The lower arm of our robot is a hollow casting. Two round hand holes in its flat outer face let a fitter reach the cable clips inside, and they need a lid that comes off for service. Measure z up the arm from the shoulder axis, and x from the arm's centre line.

Hand holes: 75 mm across, at x = 7, z = 585 and z = 781. The wall is 9 mm thick and has six M8 threads right through it, at x = ±88 and z = 515, 820 and 950. The flat face is 102 mm wide to each side at its narrowest, and a large opening begins at z = 997. Below, a cable entry runs from z = 291 to 425; at least 120 mm of its length must stay open.

No load, only dust, knocks and the arm's own swinging. The screws are M8 × 12. The part is in plain view, and people wipe along its edges. 1,500 a year.

One flat lid over both holes is simpler than two, and the six threads are already placed for it. I make it 200 mm wide, at least 2 mm inside the edge of the flat face on each side, and run it from z = 420 to 972. That stays 25 mm short of the opening above and leaves 129 mm of the cable entry open.

2 mm of S235 is enough for a part that carries nothing. It also leaves 10 mm of each screw for the wall, so all 9 mm of thread are used. The holes are 9 mm, which absorbs the scatter between six drilled threads and a laser-cut sheet.

A flat laser-cut blank needs no forming tool. The corners have a 30 mm radius, so no corner catches a sleeve or a cloth. The heads of the six cap screws still can: they stand 8 mm above the sheet, 12 mm in from its long edges. The outer edge is drawn square; it is broken by 0.3 mm after cutting and the sheet painted, since it is seen and touched.

The model, in build123d:

```python
"""Arm cover, drawn flat: x is as on the arm, y is the height up the arm from the shoulder axis, and z is the thickness, from the arm's face outward."""

import math
from functools import cache
from build123d import *

X, Y, Z = Vector(1, 0, 0), Vector(0, 1, 0), Vector(0, 0, 1)
CLEAR = {3: 3.4, 4: 4.5, 5: 5.5, 6: 6.6, 8: 9, 10: 11, 12: 13.5, 16: 18}  # ISO 273, medium series, except M16, for which it gives 17.5


def grid(us, vs):
    return [(u, v) for u in us for v in vs]


def rect(u0, u1, v0, v1, r=0):
    return [(u0, v0, r), (u1, v0, r), (u1, v1, r), (u0, v1, r)]


ARM_COVER_OUTLINE, ARM_COVER_T = rect(-100, 100, 420, 972, 30), 2
ARM_COVER_SPOTS = grid((-88, 88), (515, 820, 950))


def plane_at(axis, level):
    """The sketch plane across an axis: (y, z) across x, (x, z) across y, (x, y) across z."""
    return Plane.YZ.offset(level) if axis == X else Plane.XZ.offset(-level) if axis == Y else Plane.XY.offset(level)


def corners_of(outline):
    """For each corner (u, v, radius): where its arc begins, its middle and its end, or just the sharp corner."""
    out = []
    for before, here, after in zip(outline[-1:] + outline[:-1], outline, outline[1:] + outline[:1]):
        p, r = Vector(here[:2]), here[2] if len(here) > 2 else 0
        a, b = (Vector(before[:2]) - p).normalized(), (Vector(after[:2]) - p).normalized()
        half = math.radians(a.get_angle(b)) / 2
        out.append([p + a * (r / math.tan(half)), p + (a + b).normalized() * (r / math.sin(half) - r), p + b * (r / math.tan(half))] if r else [p])
    return out


def sketch_of(outline, plane=Plane.XY):
    corners = corners_of(outline)
    with BuildSketch(plane) as sketch:
        with BuildLine():
            for here, after in zip(corners, corners[1:] + corners[:1]):
                if len(here) == 3:
                    ThreePointArc(*here)
                if (here[-1] - after[0]).length > 1e-6:
                    Line(here[-1], after[0])
        make_face()
    return sketch.sketch


def prism(axis, start, end, outline, draft=0, mode=Mode.ADD):
    """Extrudes an outline along an axis; with draft it narrows toward its end."""
    face, way = sketch_of(outline, plane_at(axis, start)).face(), axis * math.copysign(1, end - start)
    extrude(face if face.normal_at().dot(way) > 0 else -face, abs(end - start), dir=way, taper=draft, mode=mode)


def plate(outline, thickness, *holes):
    """A flat piece with holes, given as (diameter, spots)."""
    prism(Z, 0, thickness, outline)
    for diameter, spots in holes:
        with Locations(*spots):
            Hole(diameter / 2)


@cache
def make_arm_cover():
    with BuildPart() as part:
        plate(ARM_COVER_OUTLINE, ARM_COVER_T, (CLEAR[8], ARM_COVER_SPOTS))
    return part.part


result = make_arm_cover()
```
